Needed: the floating plate that holds the wiping pad under a window cleaning robot, 60,000 a year. Suction in the chamber inside the lip should press the pad on. Datum: robot's centre, z up from the glass.

- Pad: 4 mm thick, 244 mm square, open inside ±92 mm; held by four hook tapes, 100 x 8 x 1 mm. Drag 19 N.
- Chassis: underside z = 11.5. Posts at (±109, ±76), 4.4 mm across, end at z = 8.2 with 6.5 mm washers; 6.8 mm springs round them push down. The stub of the chassis's sprue, 5 mm across, reaches down to z = 8.2 in the middle. Travel: 1.5 mm down, 2 mm up.
- Silicone lip: root 3 mm wide on a 189 mm square, R24; touches the chassis 98 mm out.
- Tracks: pass through x ±70, y 40 to 91, both sides.
- Feet: 18 mm at (±116, ±116), swinging 2.3 mm inward.
- Case screws: driver access at (±20, ±105), (±107, ±58).
- Air: up to the fan in the middle.

The suction decides where the plate bears. A raised land meets the pad from 92 to 111 mm off the middle. The lip touches at 98 mm, so outside air acts on top of the plate beyond it while the land seals below: the pad is pressed on. The tapes lie outside the land, where the plate is 1 mm higher.

I mould it in ABS, 2 mm thick and 3 mm at the land, stiffened by a rim up to z = 9.5. That rim meets the chassis after 2 mm of rise. Cups over the posts have a shoulder 1.5 mm above the washers, which sets the drop; their 5.3 mm holes take the pad's drag too, as they meet the posts after 0.45 mm. The cups' bores are 7.6 mm, which gives the washers 0.55 mm: in 7 mm bores they would touch after 0.25 mm, their edges would rub in the ABS and the screws would take the drag. That leaves the cups a wall of 0.95 mm, which is enough for a ring 2.7 mm high.

The lip's root is squeezed into a 2.6 mm groove. Corner notches of 11.4 mm radius leave 2.4 mm round the feet for their swing; the drag shifts the plate the same way as a frame ahead pushes the foot, so the plate's 0.45 mm of play takes nothing from that. A frame alongside also pushes in the trailing foot, and toward that one the drag shifts the plate: there the play takes 0.3 mm and leaves 2.1 mm, so this foot can touch the plate at the end of its swing. Notches of 11.7 mm radius would clear it. Two openings pass the tracks, 6.2 mm holes pass a screwdriver, and a field of 4 mm holes lets the air through but no fingers.

The model, in build123d:

```python
"""Pad plate."""

import functools
import math
from build123d import *

WALL, THIN, RIB = 2, 1.5, 1.2  # walls of the case, walls of small mouldings, ribs
DRAFT = 0.5
SMALL_BOSS = 4.6
FOOT_AT = 116
CASE_SCREWS = [(sx * x, sy * y) for x, y in ((20, 105), (107, 58)) for sx in (1, -1) for sy in (1, -1)]
PLATE_HALF, PLATE_Z, PLATE_RIM, PLATE_NOTCH = 120.7, 5, 9.5, 11.4
PAD_T = 4
PAD_OPEN = 92
PAD_LAND = 111
GUIDES = [(sx * 109, sy * 76) for sx in (1, -1) for sy in (1, -1)]
GUIDE_END = 8.2
PLATE_DROP = 1.5
CUP_TOP = GUIDE_END + PLATE_DROP + THIN
SEAL_HALF = 94.5
SEAL_CORNER = 24
SEAL_W = 2.6
SEAL_LOW = PAD_T + WALL
INTAKE_D, INTAKE_PITCH = 4, 8.5
WELL_L = 140
WELL_IN = 40
WELL_OUT = 91
LOW = (Align.CENTER, Align.CENTER, Align.MIN)
SIDES = [Rot(0, 0, 0), Rot(0, 0, 180)]
CORNERS = [Rot(0, 0, 45 + 90 * k) * Pos(FOOT_AT * math.sqrt(2), 0, 0) for k in range(4)]


def slope(degrees):
    return math.tan(math.radians(degrees))


def rounded(w, h, r=0, at=((0, 0),)):
    """Rectangles with round corners; an oblong where r is half the shorter side."""
    with BuildSketch() as outline:
        with Locations(*at):
            if 2 * r >= min(w, h):
                SlotOverall(max(w, h), min(w, h), rotation=90 * (h > w))
            elif r:
                RectangleRounded(w, h, r)
            else:
                Rectangle(w, h)
    return outline.sketch


def band(outer, inner):
    with BuildSketch() as outline:
        add(outer)
        add(inner, mode=Mode.SUBTRACT)
    return outline.sketch


def drafted(outline, root, tip, lean=DRAFT, edge=0):
    """Solids that have the outline at the height root and narrow toward the height tip, where their edge has the radius edge."""
    way, solids = (0, 0, math.copysign(1, tip - root)), []
    for face in outline.faces():
        with BuildPart() as prism:
            extrude(Pos(0, 0, root) * face, amount=abs(tip - root), dir=way)
            if lean:
                draft([f for f in prism.faces() if abs(f.normal_at().Z) < 0.5], Plane((0, 0, root), z_dir=way), lean)
            if edge:
                fillet(prism.faces().sort_by(Axis((0, 0, 0), way))[-1].edges(), edge)
        solids.append(prism.solid())
    return solids


def block(outline, root, tip, lean=DRAFT, mode=Mode.ADD, places=(Location(),), edge=0):
    """A feature: drafted walls, ribs or pockets."""
    with Locations(*places):
        add(drafted(outline, root, tip, lean, edge), mode=mode)


def boss(at, d, root, tip, lean=DRAFT, mode=Mode.ADD):
    """A feature: round bosses, d across at the height tip and wider toward root."""
    ends = (d / 2 + abs(tip - root) * slope(lean), d / 2)
    with Locations(*[(x, y, min(root, tip)) for x, y in at]):
        if lean:
            Cone(*(ends if tip > root else ends[::-1]), abs(tip - root), align=LOW, mode=mode)
        else:
            Cylinder(d / 2, abs(tip - root), align=LOW, mode=mode)


def hole(at, d, mouth, end, lean=0):
    boss(at, d, mouth, end, lean, Mode.SUBTRACT)


O = [(0, 0)]


def well_plan(grow):
    return rounded(WELL_L + 2 * grow, WELL_OUT - WELL_IN + 2 * grow, 4 + grow, [(0, (WELL_IN + WELL_OUT) / 2)])


def seal_plan(grow):
    return rounded(2 * (SEAL_HALF + grow), 2 * (SEAL_HALF + grow), SEAL_CORNER + grow)


def plate_plan(inset):
    with BuildSketch() as outline:
        Rectangle(2 * (PLATE_HALF - inset), 2 * (PLATE_HALF - inset))
        with Locations(*CORNERS):
            Circle(PLATE_NOTCH + inset, mode=Mode.SUBTRACT)
        fillet(outline.vertices(), 2.6 - inset)
    return outline.sketch


INTAKE_HOLES = [(r * math.cos(a), r * math.sin(a)) for ring in range(1, 10) for r in [ring * INTAKE_PITCH]
                for a in (2 * math.pi * k / (6 * ring) for k in range(6 * ring)) if abs(r * math.sin(a)) < WELL_IN - 7]


@functools.cache
def make_pad_plate():
    face = PLATE_Z + WALL
    with BuildPart() as plate:
        block(plate_plan(0), PLATE_Z, PLATE_RIM, 1)
        block(plate_plan(1.8), PLATE_RIM, face, 1, Mode.SUBTRACT)
        block(band(seal_plan(SEAL_W / 2 + 1.1), seal_plan(-SEAL_W / 2 - 1.1)), face, face + 1.5, 0)
        block(band(seal_plan(SEAL_W / 2), seal_plan(-SEAL_W / 2)), SEAL_LOW, face + 1.5, 0, Mode.SUBTRACT)
        block(rounded(2 * SEAL_HALF - 3, RIB, at=[(0, WELL_IN - 2)]), face, PLATE_RIM - 0.5, 0, places=SIDES)
        block(band(seal_plan(PAD_LAND - SEAL_HALF), seal_plan(PAD_OPEN - SEAL_HALF)), PLATE_Z, PAD_T, 0)  # presses the pad on and seals its back
        block(well_plan(0), PLATE_Z, face, 0, Mode.SUBTRACT, SIDES)
        hole(CASE_SCREWS, 6.2, PAD_T, face)  # the case opens with the plate in place
        hole(INTAKE_HOLES, INTAKE_D, PLATE_Z, face)
        boss(O, 9, PLATE_Z, PAD_T, 2)  # a dimple takes the sprue, and makes room for the chassis's
        hole(O, 5.8, face, PAD_T + WALL - 0.1, 10)
        boss(GUIDES, 9.5, face, CUP_TOP)
        hole(GUIDES, 7.6, PAD_T, CUP_TOP - THIN, DRAFT)  # clears the screws' washers, so that the posts take the pad's drag
        hole(GUIDES, SMALL_BOSS + 0.7, CUP_TOP - THIN, CUP_TOP)
    return plate.part


result = make_pad_plate()
```
